The vertical axis of a cutting head hangs on this part, which joins it to a carriage. Datum is the carriage's mounting plane, at its middle and at the height of its horizontal rail. In that plane lie two guide blocks, 65 mm to each side, each with M5 threads on 36 x 32 mm and an oil port 98 mm out, and the edge of a 20 mm plate, 145 mm up, with two 10 mm dowels 85 mm out and four M6 threads 72 and 97 mm out. Two 15 mm wide rails, 340 mm long and 100 mm apart, stand 35 mm in front, centred 120 mm up, each on six M4 screws 60 mm apart. Between them a ball screw turns 37 mm in front, in bearings whose feet lie 25 mm behind its axis. Two M5 screws hold the lower bearing 53 mm down, and four the upper one 251 and 264 mm up, in pairs 46 mm apart. The motor plate rests 337 mm up, on four M6 screws 45 and 72 mm out and 15 mm in front. Behind the ball screw lie two end stops, each on two M6 screws 40 mm apart, 21 mm down and 190 mm up. Two limit switches sit on the front at the right, 40.5 mm down and 274.5 mm up, each on two M3 screws 93 mm out, one 11 mm above the other. A key must reach two screws 76 mm out, 161 mm up. The screw pushes with up to 2.2 kN. Nothing may hang lower than 70 mm. 300 a year.

Rails, bearings and guide blocks all need true faces on one piece, so I mill it from a 6061-T6 plate. Aluminium keeps the moving mass down. It measures 226 x 402 x 38 mm.

The rail seats are cut 3 mm into the front, which leaves shoulders 57.5 mm from the middle to push the rails against. The bearing feet lie deeper, so a channel 64 mm wide runs the full height. It leaves a 12 mm web, thick enough for M5 and M6 threads right through.

The screws to the guide blocks sit in deep bores, partly under the rails, so the base is bolted on first and the rails follow. Four M6 screws join it to the plate. One dowel gets a reamed hole, the other a slot of 10.03 x 12 mm, which fixes the angle and leaves their distance free.

Two 12 mm holes let the key through, and two threaded oil ways lead from the front to the blocks' ports.

The part in build123d (millimetres):

```python
"""Z base. +Z is up and -Y is the front. The carriage's mounting plane is at y = -30, and its horizontal rail at z = 925."""

import math
from collections import namedtuple
from itertools import pairwise
from build123d import *

X, Y, Z = Vector(1, 0, 0), Vector(0, 1, 0), Vector(0, 0, 1)
CUT = Mode.SUBTRACT
PITCH = {3: 0.5, 4: 0.7, 5: 0.8, 6: 1, 8: 1.25, 10: 1.5, 24: 3}
CLEARANCE = {3: 3.4, 4: 4.5, 5: 5.5, 6: 6.6, 8: 9, 10: 11}
COUNTERBORE = {4: 8, 5: 10, 6: 11, 8: 15}
Screws = namedtuple("Screws", "kind d length grip way points")


def grid(xs, ys, zs):
    return [(x, y, z) for x in xs for y in ys for z in zs]


def pair(half, middle=0):
    return [middle - half, middle + half]


def row(count, pitch, middle=0):
    return [middle + (k - (count - 1) / 2) * pitch for k in range(count)]


def moved(screws, place):
    return screws._replace(way=(place * Pos(screws.way)).position - place.position, points=[tuple((place * Pos(p)).position) for p in screws.points])


Z_RANGE = (-35, 89)
HALF_TURN = Rot(0, 0, 180)
HERE = Location()
Guide = namedtuple("Guide", "w h screw sink block_w block_h block_l across along depth port")
GUIDE_25 = Guide(23, 22, 6, 9, 48, 40, 84, 35, 35, 8, 36)  # HGH25CA
GUIDE_20 = Guide(20, 17.5, 5, 8.5, 44, 30, 77.5, 32, 36, 6, 33)  # HGH20CA
GUIDE_15 = Guide(15, 15, 4, 5.3, 34, 28, 61.4, 26, 26, 5, 26)  # HGH15CA
RAIL_PITCH = 60
X_RAIL_LENGTH = 2040
TEETH = 30
TOOTH_STEP = 20 / 3
PINION_R = TEETH * TOOTH_STEP / (2 * math.pi)
SHOULDER = 3  # the height of the milled edge that a rail or rack is pushed against
DRIVE_Z = 50
MOTOR_PLATE_X = (-65, 62)
MOTOR_PLATE_T = 12
DRAW_BAR_X = (-85, -68)
OIL_THREAD = 6
OIL_STUD = 5
DOWEL, DOWEL_IN = 10, 10
DOWEL_SLOT_W, DOWEL_SLOT_L, DOWEL_SLOT_DEPTH = DOWEL + 0.03, DOWEL + 2, DOWEL_IN + 1  # for the second ISO 2338 dowel of a pair
BEAM_SEAT_Z, FACE_RAIL_Z, TOP_RAIL_Y, X_RACK_Y = 1030, 925, 150, 34
CARRIAGE_HALF, X_BLOCK_X = 113, pair(65)
TOP_PLATE_Y, TOP_PLATE_Z = (-GUIDE_20.block_h, 180), (1060, 1080)
Z_BASE_Y, Z_BASE_Z, CHANNEL_HALF, CHANNEL_Y = (-65, TOP_PLATE_Y[0]), (860, 1262), 32, -42
Z_FACE_Y = Z_BASE_Y[0] - SHOULDER
Z_RAIL_X = pair(50)
Z_RAIL_Z = 1045
Z_RAIL_EDGE = Z_RAIL_X[1] + GUIDE_15.w / 2
LOWER_SUPPORT_Z = (862, 882)
UPPER_SUPPORT_Z = (1170, 1195)
NUT_BLOCK_Z = (950, 1000)
Z_MOUNT_T = 12
Z_MOTOR_Z = Z_BASE_Z[1] + Z_MOUNT_T
Z_SWITCH_AT = [Pos(87, Z_FACE_Y, z) for z in (884.5, 1199.5)]
Z_STOP_H = 15
Z_STOP_T = 14
Z_PAD_T = 4
NUT_TOP = NUT_BLOCK_Z[1] + 15
Z_STOP_AT = [Pos(0, CHANNEL_Y, NUT_BLOCK_Z[0] + Z_RANGE[0] - Z_PAD_T), Pos(0, CHANNEL_Y, NUT_TOP + Z_RANGE[1] + Z_PAD_T) * Rot(0, 180, 0)]
BASE_DOWELS = grid(pair(85), [Z_BASE_Y[1]], [sum(TOP_PLATE_Z) / 2])
RAIL_SCREWS = {g: Screws("Cap", g.screw, length, g.h - g.sink, Z, grid([0], row(count, RAIL_PITCH), [g.h - g.sink])) for g, length, count in ((GUIDE_25, 25, 60), (GUIDE_20, 20, X_RAIL_LENGTH // RAIL_PITCH), (GUIDE_15, 20, 6))}
DRAW_SCREWS = Screws("Cap", 6, 30, MOTOR_PLATE_X[0] - DRAW_BAR_X[0], -X, grid([DRAW_BAR_X[0]], pair(76), [MOTOR_PLATE_T / 2]))  # the two screws that the key must reach; they set the carriage's drive pinion against its rack
X_DRIVE_AT = Pos(0, X_RACK_Y + PINION_R, BEAM_SEAT_Z + DRIVE_Z) * Rot(0, 0, 90)


def block_screws(guide, length, grip):
    return Screws("Cap", guide.screw, length, grip, Z, grid(pair(guide.across / 2), pair(guide.along / 2), [guide.block_h + grip]))


def oil_way(way, *points):
    """Where a fitting or a nipple is screwed in."""
    return Screws("Set", OIL_THREAD, OIL_STUD, 0, way, list(points))


def block_feeds(guide, ats, face):
    """The oil ways over the blocks' top ports, in a plate that reaches so far from the rail's seat."""
    return [moved(oil_way(Z, (0, guide.port, face)), at) for at in ats]


TOP_RAIL_AT = Pos(0, TOP_RAIL_Y, BEAM_SEAT_Z) * Rot(0, 0, 90)
FACE_RAIL_AT = Pos(0, 0, FACE_RAIL_Z) * Rot(90, 0, 0) * Rot(0, 0, 90)
TOP_BLOCK_AT, FACE_BLOCK_AT = ([Pos(x, 0, 0) * at * turn for x, turn in zip(X_BLOCK_X, (HERE, HALF_TURN))] for at in (TOP_RAIL_AT, FACE_RAIL_AT))
FACE_FEEDS = block_feeds(GUIDE_20, FACE_BLOCK_AT, -Z_FACE_Y)
FACE_BLOCK_SCREWS = block_screws(GUIDE_20, 30, 25)
Z_BASE_SCREWS = Screws("Cap", 6, 40, 26, -Y, grid([*pair(72), *pair(97)], [Z_BASE_Y[1] - 26], [sum(TOP_PLATE_Z) / 2]))
Z_RAIL_AT = [Pos(x, Z_BASE_Y[0], Z_RAIL_Z) * Rot(90, 0, 0) for x in Z_RAIL_X]
SUPPORT_SCREWS = [Screws("Cap", 5, 35, 25, -Y, grid(pair(23), [CHANNEL_Y - 25], zs)) for zs in ([sum(LOWER_SUPPORT_Z) / 2], pair(6.5, sum(UPPER_SUPPORT_Z) / 2))]  # BF12, BK12
Z_MOUNT_SCREWS = Screws("Cap", 6, 25, Z_MOUNT_T, Z, grid([*pair(45), *pair(72)], [-45], [Z_MOTOR_Z]))
Z_SWITCH_SCREWS = Screws("Cap", 3, 12, 5, -Y, grid([6], [-5], pair(5.5)))
Z_STOP_SCREWS = Screws("Cap", 6, 25, Z_STOP_H, -Y, grid(pair(20), [-Z_STOP_H], [-Z_STOP_T / 2]))
WAYS = {"X": X, "Y": Y, "Z": Z}


def across(axis, at=0):
    """The sketch plane across an axis. Its coordinates are y, z for X; x, z for Y; x, y for Z."""
    return {"X": Plane.YZ.offset(at), "Y": Plane.XZ.offset(-at), "Z": Plane.XY.offset(at)}[axis]


def outline(points):
    """A face through the points; a third number rounds that corner."""
    corners, marks = [Vector(p[0], p[1]) for p in points], []
    for k, (p, at) in enumerate(zip(points, corners)):
        a, b = (corners[k - 1] - at).normalized(), (corners[(k + 1) % len(corners)] - at).normalized()
        r, half = p[2] if len(p) > 2 else 0, math.radians(a.get_angle(b)) / 2
        marks.append((at + a * (r / math.tan(half)), at + (a + b).normalized() * (r / math.sin(half) - r), at + b * (r / math.tan(half))) if r else (at,))
    arcs = [Edge.make_three_point_arc(*m) for m in marks if len(m) == 3]
    lines = [Edge.make_line(m[-1], n[0]) for m, n in pairwise([*marks, marks[0]]) if (m[-1] - n[0]).length > 1e-6]
    return Face(Wire(lines + arcs))


def prism(axis, points, span, mode=Mode.ADD):
    """An outline across an axis, extruded over a span."""
    return extrude(across(axis, min(span)) * outline(points), amount=abs(span[1] - span[0]), dir=WAYS[axis], mode=mode)


def rect(us, vs, r=0):
    return [(us[0], vs[0], r), (us[1], vs[0], r), (us[1], vs[1], r), (us[0], vs[1], r)]


def block(xs, ys, zs, mode=Mode.ADD):
    return prism("Z", rect(xs, ys), zs, mode)


def rounds(d, points, way, length, mode=Mode.ADD):
    """Bosses or pins that start at the points."""
    return add([Solid.make_cylinder(d / 2, length, Plane(p, z_dir=way)) for p in points], mode=mode)


def holes(d, points, way, depth):
    return rounds(d, points, way, depth, CUT)


def below(screws, depth):
    return [Vector(p) - screws.way * depth for p in screws.points]


def counterbore(*patterns, depth):
    for s in patterns:
        holes(CLEARANCE[s.d], s.points, -s.way, s.grip)
        holes(COUNTERBORE[s.d], s.points, s.way, depth)


def tap(*patterns, through=None):
    """Tapped holes: through a wall of that thickness, or blind, with the core hole running on past the thread."""
    for s in patterns:
        depth = through or math.ceil(s.length - s.grip + 1.5 * PITCH[s.d])
        holes(s.d, below(s, s.grip), -s.way, depth)
        if not through:
            holes(round(s.d - PITCH[s.d], 1), below(s, s.grip), -s.way, depth + math.ceil(1.5 * PITCH[s.d]))


def oil_holes(*patterns, through):
    """Tapped at the mouth; the core hole runs on to the block."""
    for s in patterns:
        holes(s.d, s.points, -s.way, s.length + 3)
        holes(s.d - PITCH[s.d], s.points, -s.way, through)


def dowel_holes(d, points, way, depth):
    """Blind and reamed."""
    holes(d, points, way, depth)
    holes(d - 0.2, points, way, depth + 1)


def dowel_slot(first, second, way):
    """Blind and milled, at the second dowel of a pair. It points at the first, so it sets the angle and leaves their distance free."""
    plane = Plane(second, x_dir=Vector(second) - Vector(first), z_dir=way)
    extrude(plane * outline(rect(pair(DOWEL_SLOT_L / 2), pair(DOWEL_SLOT_W / 2), DOWEL_SLOT_W / 2)), amount=DOWEL_SLOT_DEPTH, dir=way, mode=CUT)


front, back = Z_FACE_Y, Z_BASE_Y[1]
with BuildPart() as part:
    block(pair(CARRIAGE_HALF), (front, back), Z_BASE_Z)
    block(pair(Z_RAIL_EDGE), (front, Z_BASE_Y[0]), Z_BASE_Z, CUT)  # the rails' seats and shoulders
    block(pair(CHANNEL_HALF), (front, CHANNEL_Y), Z_BASE_Z, CUT)
    counterbore(*(moved(FACE_BLOCK_SCREWS, at) for at in FACE_BLOCK_AT), Z_BASE_SCREWS, depth=13)
    holes(12, [(x, front, z) for x, _, z in moved(DRAW_SCREWS, X_DRIVE_AT).points], Y, back - front)  # the key reaches the draw screws
    oil_holes(*FACE_FEEDS, through=back - front)
    dowel_holes(DOWEL, BASE_DOWELS[:1], -Y, DOWEL_IN + 1)
    dowel_slot(*BASE_DOWELS, -Y)
    tap(*SUPPORT_SCREWS, *(moved(Z_STOP_SCREWS, at) for at in Z_STOP_AT), through=back - CHANNEL_Y)
    tap(*(moved(RAIL_SCREWS[GUIDE_15], at) for at in Z_RAIL_AT), Z_MOUNT_SCREWS, *(moved(Z_SWITCH_SCREWS, at) for at in Z_SWITCH_AT))

result = part.part
```
